Small field-rover wheels clamp their tyre between two rim pieces, which close on it from both sides. Six wheels a rover and 50 rovers a year make 600 pieces, and the budget pays for one simple mould.

Sizes from the wheel's middle plane and axis, for each side:

- Tyre bead: seat 62 mm in diameter, held from outside at 16 mm and glued to the rim, which keeps it from sliding inward or turning.
- One 6802 bearing (15 x 24 x 5), its outer face at 6 mm.
- Drive flange, 41 mm across, against a face at 9 mm on the outboard side; four M3 screws on a 34 mm circle run through both pieces.
- Inboard, a fixed 40 mm cup, 7 mm off the axis, comes to 13.4 mm from the middle plane. It must not touch.
- Drive torque: 2.4 N m at most.
- Mud, water and sun.

One mould has to make both sides of the wheel, so the piece must mate with its own copy. Two of its four screw bosses carry a spigot, 5.6 across and 1.5 high, and the other two a matching recess. Turned a quarter, two copies lock together. If the spigots alone carried the torque, each of the four would take 2,400 / 17 / 4 = 35 N, or 2.3 MPa.

The material is a toughened, UV-stabilised PBT, which is tough enough for knocks. The main walls are 2.2 to 2.6 mm, and the deep faces taper slightly, so a plain two-part mould releases the piece.

The outer side is dished down to the 9 mm face. Its wall starts at a radius of 28.8, while the fixed cup reaches 27. A flange 68 across holds the bead.

Moulded PBT can't hold a bearing fit, so the seat is bored afterwards to 23.8, a press of 0.2, with a 1 mm rib as its stop. The screw holes open to 4 mm for melted-in inserts.

In PA6 the press wouldn't last. Nylon grows about 0.6% in damp air and about 2% when soaked, which would open the seat by 0.14 to 0.5 mm, so the bearings would come loose. PBT grows about 0.1% in water, or 0.02 mm. Sun that warms the wheel from 20 to 50 °C opens the seat by another 24 x 30 x 0.0001 = 0.07 mm against the steel ring, so a press of 0.08 would be used up in PBT as well. The press of 0.2 stretches the plastic by 0.8%, which PBT bears, and leaves 0.11 in a hot, wet wheel. Creep takes part of that, so a soaked wheel must still be tried at 50 °C, some weeks after its bearings went in.

CAD program (CadQuery, mm):

```python
"""Rim half. Each half carries a bearing, and two spigots that enter the other half."""

from math import cos, radians, sin
import cadquery as cq

BEAD_D, BEAD_Z, RIM_D, RIM_Z, RIM_STEP, RIM_WALL, WEB_Z = 62, 16, 68, 18.5, 0.8, 2.5, 9
RIM_BOLT_R = 17
RIM_BOLTS = 4
WHEEL_BEARING_D = 24
WHEEL_BEARING_W = 5
RIM_RIB_D, RIM_RIB_T, RIM_BOSS_D, REGISTER_D, REGISTER_H, RIM_INSERT_L = 21.5, 1, 8, 5.6, 1.5, 6
BEARINGS_Z = RIM_RIB_T + WHEEL_BEARING_W


def outline(points):
    """A face through corners (a, b) or (a, b, radius)."""
    corners = [p[:2] for p in points]
    sketch = cq.Sketch().polygon(corners + corners[:1])
    for p in points:
        if len(p) > 2:
            sketch = sketch.reset().vertices(cq.selectors.NearestToPointSelector((*p[:2], 0))).fillet(p[2])
    return sketch.reset()


def pegs(d, points, z0, z1):
    return cq.Workplane("XY", origin=(0, 0, z0)).pushPoints(points).circle(d / 2).extrude(z1 - z0)


def polar(radius, angle):
    return radius * cos(radians(angle)), radius * sin(radians(angle))


RIM_SEAT_R = WHEEL_BEARING_D / 2 - 0.1  # bored after moulding; PBT needs this much press to hold when hot and wet
RIM_BOLT_HOLES = [polar(RIM_BOLT_R, 360 * k / RIM_BOLTS) for k in range(RIM_BOLTS)]

seat, rim, bearing, under = BEAD_D / 2, RIM_D / 2, RIM_SEAT_R, WEB_Z - RIM_WALL
hub = bearing + RIM_WALL

# The half section (radius, z)
section = outline([(RIM_RIB_D / 2, 0), (hub, 0), (hub + 0.1, under, 1), (seat - 2.4, under, 1), (seat - 2.3, 0), (seat, 0), (seat + 0.2, BEAD_Z, 0.3), (rim, BEAD_Z), (rim - 0.1, RIM_Z),
                   (seat + 0.6, RIM_Z), (seat + 0.4, RIM_Z - RIM_STEP, 0.3), (seat - 2, RIM_Z - RIM_STEP, 1.2), (seat - 2.2, WEB_Z, 1.2), (bearing + 0.5, WEB_Z), (bearing, BEARINGS_Z), (bearing, RIM_RIB_T), (RIM_RIB_D / 2, RIM_RIB_T)])
boss = cq.Solid.makeCone(RIM_BOSS_D / 2, RIM_BOSS_D / 2 + 0.1, under)

half = (
    cq.Workplane("XZ")
    .placeSketch(section)
    .revolve(360, (0, 0, 0), (0, 1, 0))
    .union(cq.Workplane("XY").pushPoints(RIM_BOLT_HOLES).eachpoint(lambda loc: boss.moved(loc)))
    .union(pegs(REGISTER_D, RIM_BOLT_HOLES[::2], -REGISTER_H, 0))
    .edges("<Z")
    .chamfer(0.4)
    .cut(pegs(REGISTER_D + 0.1, RIM_BOLT_HOLES[1::2], 0, REGISTER_H + 0.2))
    .cut(pegs(3.4, RIM_BOLT_HOLES, -REGISTER_H, WEB_Z))
    .cut(pegs(4, RIM_BOLT_HOLES, WEB_Z - RIM_INSERT_L, WEB_Z))
)

result = half
```
